Two of these close a flat gear case that also carries a toy's legs. All 800,000 a year should be one shape. Datum: centre gear's axis in the case's middle plane; X along, Z up, distances outward in brackets, mm.

- Gears, 6.6 thick: hubs Ø5.7 at (0, 0) and Ø16.7 at (±18, 0); largest tip radius 11.
- Upper rockers pivot at (±15.7, 16): 2 thick, lying at [6.1 to 8.1], with Ø4.5 holes and two 2.2 wide keyways reaching radius 3.1. They swing from 26° to 65°, and are fitted at 120°.
- Pivot pins: Ø4 ribbed shanks at (±33.5, −10.3), shoulders at [8.1], 4.4 long.
- Deck posts: Ø4, ribbed, at (±7.8, 13.3), from [10.5] in to [5.0].
- Brace rods: Ø2.8, clipped in from below at (±8.3, −13.5).

Pressed together by a child, without tools. Walking puts up to about 2 N on a pivot; a held leg puts in far more.

To make one shape serve both sides, each plate has spigots on its +X half and sockets on its −X half. Turned to face each other, two plates press together, with crush ribs on the spigots. Spacers meet at the middle plane and keep the plates 7.0 mm apart, which leaves the gears 0.2 mm on each face.

It is moulded in ABS, 2.2 mm thick, with 0.5 mm panels sunk in both faces between rims and ribs. The gears' hubs run directly in 17 and 6 mm holes, so no axles are needed.

The rockers hang on 4.2 mm pegs with two ears set at 120 degrees. The ears overlap the eye by 0.7 mm, and the swing stops 55 degrees short of release. Two holes under the ears let mould pins form their undersides without slides.

Bosses with 4 mm bores take posts and pivot pins. Each brace notch has a 0.45 mm lip, which the rod springs past in the outer plates.

The model, in build123d:

```python
"""Side plate. Spigots on the +X side and sockets on the -X side, so that two alike plates close a case.

Drawn flat: Y is up (the brief's Z), and Z runs outward from the case's middle plane (the brief's brackets).
"""

import math
from itertools import product as every
from build123d import *

DRAFT, SLIGHT_DRAFT = 1, 0.6
SHUT_OFF = 3  # where steel shuts on steel
END_PLAY = 0.2
SLIP = 0.1  # play of what is pushed in and stays
GRIP, CRUSH_RIB = 0.02, 0.4  # a press fit is only so tight across: crush ribs hold it
RIB_BITE = 0.15
LEAD_IN, SEAT_L = 0.4, 2.8
MODULE, CENTRE_TEETH, CRANK_TEETH = 1, 16, 20
CRANK_AT = (MODULE * (CENTRE_TEETH + CRANK_TEETH) / 2, 0)
UPPER_PIVOT, LOWER_PIVOT = (15.7, 16), (33.5, -10.3)
MODULE_Y = 32.5
PLATE_IN, PLATE_OUT = 3.5, 5.7
HUB_OUT = PLATE_OUT + END_PLAY
LINK_T = 2
FIRST_LAYER = HUB_OUT + END_PLAY  # upper rocker
SECOND_LAYER = FIRST_LAYER + LINK_T + END_PLAY  # leg and lower rocker
PEG_D, EAR_D, EAR_AT = 4.2, 1.9, 2
PEG_TOP, EAR_T = 1, 1.6  # above the ears' underside
EAR_CORE_D = 2
PLATE_EAR_ANGLE = 120
PIVOT_SHANK_L = 4.4
PLATE_BOTTOM, PLATE_FLANK, PLATE_HORN, PLATE_DIP = -16, (31.5, 8.5), (16.5, 23), 18
WINDOW_D, CENTRE_HOLE_D = 17, 6
SOCKET_AT, SOCKET_D, SOCKET_OUT = (7.8, 13.3), 7, 10.5
BOSS_D, COLLAR_D = 7.8, 7.6
POST_D, SPIGOT_L, SPIGOT_CORE_D, SPACER_CORE_D, SPACER_FLOOR = 4, 2.8, 1.7, 3.4, 1.8  # between the plates
NOTCH_AT, NOTCH_LIP = (8.3, -13.5), 0.45
PANEL_DEPTH, PANEL_RIM, PANEL_RIBS, PLATE_BLEND = 0.5, 1.8, (5, 74), 0.6
POST_END = 27.5
PRONG_D = 2.8
ON_FLOOR = (Align.CENTER, Align.CENTER, Align.MIN)


def polar(radius, angle, centre=(0, 0)):
    return centre[0] + radius * math.cos(math.radians(angle)), centre[1] + radius * math.sin(math.radians(angle))


def bearing(start, end):
    return math.degrees(math.atan2(end[1] - start[1], end[0] - start[0]))


def pair(point):
    return [point, (-point[0], point[1])]


def level(z):
    return Plane.XY.offset(z)


def slope(height, angle):
    return height * math.tan(math.radians(angle))


def bayonet_peg(height):
    """A peg whose two ears begin at that height."""
    with BuildPart() as peg:
        with BuildSketch():
            Circle(PEG_D / 2 + slope(height - LINK_T / 2, SLIGHT_DRAFT))
        extrude(amount=height + PEG_TOP, taper=SLIGHT_DRAFT)
        with BuildSketch(level(height)):
            with Locations(*pair((EAR_AT, 0))):
                Circle(EAR_D / 2)
        extrude(amount=EAR_T)
        fillet(peg.edges().group_by(Axis.Z)[-1], LEAD_IN)
    return peg.part


def ear_cores(height):
    """The two holes through which the mould reaches under a peg's ears."""
    with BuildPart() as cores:
        with Locations(*pair((EAR_AT, 0))):
            Cone(EAR_CORE_D / 2 + slope(height, SHUT_OFF), EAR_CORE_D / 2, height, align=ON_FLOOR)
    return cores.part


def bore(diameter, depth):
    """A hole downward from z = 0: a lead-in, a slight taper if it is deep, then a straight seat."""
    r, taper_l = diameter / 2, depth - SEAT_L - LEAD_IN
    taper = [(r, SEAT_L - depth), (r + slope(taper_l, SLIGHT_DRAFT), -LEAD_IN)] if taper_l > 0 else [(r, -LEAD_IN)]
    with BuildPart() as hole:
        with BuildSketch(Plane.XZ):
            Polygon((0, 0), (0, -depth), (r, -depth), *taper, (r + LEAD_IN / 2, 0), align=None)
        revolve(axis=Axis.Z)
    return hole.part


def crush_ribs(crest_r, way, count=4, first=0):
    """Vee ribs with their crests on that radius, pointing outward (1) or inward (-1)."""
    with BuildSketch() as ribs:
        with PolarLocations(crest_r - way * CRUSH_RIB, count, start_angle=first):
            RegularPolygon(CRUSH_RIB, 4)
    return ribs.sketch


def ribbed_peg(hole_d, length, seat_l=SEAT_L):
    """A peg from z = 0 upward for that hole. Only the seat at its tip grips, with a lead-in and four crush ribs."""
    r = (hole_d + GRIP) / 2
    with BuildPart() as peg:
        Cylinder((hole_d - SLIP) / 2, length, align=ON_FLOOR)
        with BuildSketch(level(length - seat_l)):
            Circle(r)
            add(crush_ribs(hole_d / 2 + RIB_BITE, 1))
        extrude(amount=seat_l)
        with BuildSketch(Plane.XZ):
            Polygon((r - LEAD_IN / 2, length), (r + LEAD_IN, length), (r + LEAD_IN, length - 3 * LEAD_IN), align=None)
        revolve(axis=Axis.Z, mode=Mode.SUBTRACT)
    return peg.part


PLATE_PEG_H = SECOND_LAYER - PLATE_IN
PLATE_PEGS = [Location((x, y, PLATE_IN), math.copysign(PLATE_EAR_ANGLE, x)) for x, y in pair(UPPER_PIVOT)]


def plate_outline(inset=0):
    corner_r = LOWER_PIVOT[1] - PLATE_BOTTOM
    shoulder = polar(corner_r, 10, LOWER_PIVOT)
    with BuildSketch() as outline:
        with BuildLine():
            Line((0, PLATE_BOTTOM), (LOWER_PIVOT[0], PLATE_BOTTOM))
            RadiusArc((LOWER_PIVOT[0], PLATE_BOTTOM), shoulder, -corner_r)
            ThreePointArc(shoulder, PLATE_FLANK, PLATE_HORN)
            mirror(about=Plane.YZ)
            ThreePointArc(PLATE_HORN, (0, PLATE_DIP), pair(PLATE_HORN)[1])
        make_face()
        fillet(outline.vertices().group_by(Axis.Y)[-1], 3)
        if inset:
            offset(amount=-inset)
    return outline.sketch


def plate_panels():
    """The sunk panels between the rims and ribs of a side plate."""
    with BuildSketch() as panels:
        add(plate_outline(PANEL_RIM))
        with Locations((0, PLATE_DIP - PANEL_RIM - 0.2)):
            Rectangle(2 * PLATE_HORN[0], PLATE_HORN[1], align=(Align.CENTER, Align.MIN), mode=Mode.SUBTRACT)
        for places, diameter in ((pair(CRANK_AT), WINDOW_D), ([(0, 0)], CENTRE_HOLE_D), (pair(LOWER_PIVOT), BOSS_D), (pair(SOCKET_AT), SOCKET_D),
                                 (pair(UPPER_PIVOT), COLLAR_D), (pair(NOTCH_AT), PRONG_D)):
            with Locations(*places):
                Circle(diameter / 2 + PANEL_RIM, mode=Mode.SUBTRACT)
        for way, end in every((1, -1), [(0, 0), LOWER_PIVOT, NOTCH_AT, SOCKET_AT, UPPER_PIVOT, *[polar(22, angle, CRANK_AT) for angle in PANEL_RIBS]]):
            with Locations((way * CRANK_AT[0], 0)):
                Rectangle(math.dist(CRANK_AT, end), PANEL_RIM * (3 if end == SOCKET_AT else 1), rotation=90 - way * (90 - bearing(CRANK_AT, end)), align=(Align.MIN, Align.CENTER), mode=Mode.SUBTRACT)
    return [face.fillet_2d(0.5, face.vertices()) for face in panels.faces() if face.area > 15]


lower_out = SECOND_LAYER - END_PLAY
with BuildPart() as plate:
    with BuildSketch(level(PLATE_IN)):
        add(plate_outline())
    extrude(amount=PLATE_OUT - PLATE_IN)
    fillet(plate.edges().group_by(Axis.Z)[-1], PLATE_BLEND)
    with BuildSketch(level(PLATE_IN)):
        with Locations(*pair(CRANK_AT)):
            Circle(WINDOW_D / 2)
        Circle(CENTRE_HOLE_D / 2)
        # Notches for the brace: a round-ended mouth lies inboard of each seat, so that the prong springs past a lip
        with Locations(*pair(NOTCH_AT)):
            Circle((PRONG_D + SLIP) / 2)
        mouth_r, drop = (PRONG_D + SLIP) / 2 + SLIP, NOTCH_AT[1] - PLATE_BOTTOM
        with Locations(*pair((NOTCH_AT[0] - NOTCH_LIP - SLIP, NOTCH_AT[1]))):
            Circle(mouth_r)
            Polygon((-mouth_r, 0), (-mouth_r, -drop / 2), (-mouth_r - 1.5 * NOTCH_LIP, -drop), (mouth_r + 1.5 * NOTCH_LIP, -drop),
                    (mouth_r, -drop / 2), (mouth_r, 0), align=None)
    extrude(amount=PLATE_OUT - PLATE_IN, mode=Mode.SUBTRACT)
    with BuildSketch(level(PLATE_IN), level(PLATE_OUT - PANEL_DEPTH)):
        add(plate_panels())
    extrude(amount=PANEL_DEPTH, mode=Mode.SUBTRACT)
    # Sockets for the deck's posts and bosses for the pivot pins, each with a spacer behind it
    for at, diameter, out, tip in ((SOCKET_AT, SOCKET_D, SOCKET_OUT, MODULE_Y - POST_END), (LOWER_PIVOT, BOSS_D, lower_out, lower_out - PIVOT_SHANK_L)):
        for face, amount in ((PLATE_OUT, out - PLATE_OUT), (PLATE_IN, -PLATE_IN)):
            with BuildSketch(level(face)):
                with Locations(*pair(at)):
                    Circle(diameter / 2)
            extrude(amount=amount, taper=DRAFT)
        spigot_at, socket_at = pair(at)
        with Locations(Location((*spigot_at, 0), (180, 0, 0))):
            add(ribbed_peg(POST_D, SPIGOT_L))
        with Locations((*spigot_at, -SPIGOT_L)):
            Cylinder(SPIGOT_CORE_D / 2, SPIGOT_L, align=ON_FLOOR, mode=Mode.SUBTRACT)
        with Locations(Location((*socket_at, 0), (180, 0, 0))):
            add(bore(POST_D, SPIGOT_L + END_PLAY), mode=Mode.SUBTRACT)
        with Locations(*pair(at)):
            with Locations((0, 0, out)):
                add(bore(POST_D, out - tip + END_PLAY), mode=Mode.SUBTRACT)
            with Locations((0, 0, SPACER_FLOOR)):
                Cone(SPACER_CORE_D / 2 - slope(tip - SPACER_FLOOR, DRAFT), SPACER_CORE_D / 2, tip - SPACER_FLOOR, align=ON_FLOOR, mode=Mode.SUBTRACT)
    # Bayonet pegs for the upper rockers
    with Locations(*PLATE_PEGS):
        Cylinder(COLLAR_D / 2, HUB_OUT - PLATE_IN, align=ON_FLOOR)
        add(bayonet_peg(PLATE_PEG_H))
        add(ear_cores(PLATE_PEG_H), mode=Mode.SUBTRACT)

result = plate.part
```
